A circuit board lies in the hollow shin of a powered prosthesis, close to an oil cylinder. It needs a cover against oil and rain that shows its status lamp. Datum: the shin's floor at the board's lower end, x up the shin.

- Board: 68 × 28 mm, top face 2.1 mm over the floor, 5 mm right of the shin's middle. Its two screws stand on its centre line at x = 4 and 64; their heads are 4.5 mm in diameter and reach 4.6 mm over the floor.
- Shin walls: 43 mm apart.
- Cylinder: 28 mm in diameter, 29 mm near its upper end, over the shin's middle. It swings to within 7.6 mm of the floor at x = -2, and 16.5 mm at x = 62.
- Three leads enter from the left, 7.5 mm up, at x = 18.5, 31.6 and 44.7. They come through a window in the shin wall, 13 mm high and from x = 12 to 51.2, which also takes the grommets' outer flanges, 12 mm in diameter and 1.8 mm thick. Their grommets need 8 mm holes in a 1.5 mm wall.
- M3 threads in the floor at x = -6 and 74.
- A foam gasket, 1.5 mm thick, works squeezed to 1 mm.
- No load but handling. Make five a year.

The lamp asks for a clear part and the cylinder for an odd shape, so the cover is printed in clear resin.

It is a hood with 1.5 mm walls, but 1.2 mm on the slope of the roof's step, 72 mm long and 42.4 mm wide, which leaves 0.3 mm to each shin wall. The roof follows the cylinder. Over the middle and right it is 6 mm high at the lower end and climbs at 6.5° up the shin. On the left, beside the cylinder, it steps up by 7.5 mm. That makes room for the plugs and for a side wall tall enough for three 8 mm grommet holes.

A tab at each end takes an M3 screw. The tabs stand on the floor, while the walls end 1 mm above it. The screws can therefore be tightened fully and the foam is still squeezed from 1.5 to 1 mm, no further.

CAD program (CadQuery, mm):

```python
"""Board cover. x runs up the shin from 28 mm below the board's lower end, y to the left from the shin's middle, and z up from its floor."""

import math
import cadquery as cq

FLOOR_LEAN = 6.5
CHEEK_INNER = 21.5
BOARD_MIDDLE = 62
COVER_ENDS, COVER_HALF, COVER_WALL = (26, 98), CHEEK_INNER - 0.3, 1.5  # a hood that keeps oil and rain off the board, and is clear for its status lamp
COVER_TAB, COVER_SCREWS = 3.5, [(22, 0), (102, 0)]
COVER_ROOF = [(-COVER_HALF, 6), (5.5, 6), (15, 13.5), (COVER_HALF, 13.5)]  # y and height at its lower end: under the barrel, and over the plugs
GASKET_GAP = 1
GASKET_LAP = 0.2
GROMMETS = [46.5, 59.6, 72.7]
GROMMET_HEIGHT = 7.5
GROMMET_HOLE = 8


def cover_section(x, inset):
    """The hood's roof runs parallel to the shin's axis."""
    rise, half = (x - COVER_ENDS[0]) * math.tan(math.radians(FLOOR_LEAN)) - inset, COVER_HALF - inset
    return [(half, 0), (-half, 0), *((max(-half, min(y, half)), height + rise) for y, height in COVER_ROOF)]


def hood(inset):
    """The solid under the roof, drawn in by inset from the outside."""
    x0, x1 = COVER_ENDS[0] + inset, COVER_ENDS[1] - inset
    return (
        cq.Workplane("YZ", origin=(x0, 0, 0))
        .polyline(cover_section(x0, inset)).close()
        .workplane(offset=x1 - x0)
        .polyline(cover_section(x1, inset)).close()
        .loft()
    )


# a tab at each end
tabs = (
    cq.Workplane("XY", origin=(BOARD_MIDDLE, 0, 0))
    .slot2D(COVER_SCREWS[1][0] - COVER_SCREWS[0][0] + 9, 9)
    .extrude(COVER_TAB)
)
gasket = (
    cq.Workplane("XY", origin=(BOARD_MIDDLE, 0, 0))
    .rect(COVER_ENDS[1] - COVER_ENDS[0] + 4 * GASKET_LAP, 2 * COVER_HALF + 4 * GASKET_LAP)
    .extrude(GASKET_GAP)
)
screws = cq.Workplane("XY").pushPoints(COVER_SCREWS).circle(3.4 / 2).extrude(COVER_TAB)
grommets = (
    cq.Workplane("XZ", origin=(0, COVER_HALF, 0))
    .pushPoints([(x, GROMMET_HEIGHT) for x in GROMMETS])
    .circle(GROMMET_HOLE / 2)
    .extrude(COVER_WALL)
)

cover = hood(0).union(tabs).cut(hood(COVER_WALL)).cut(gasket).cut(screws).cut(grommets)

result = cover
```
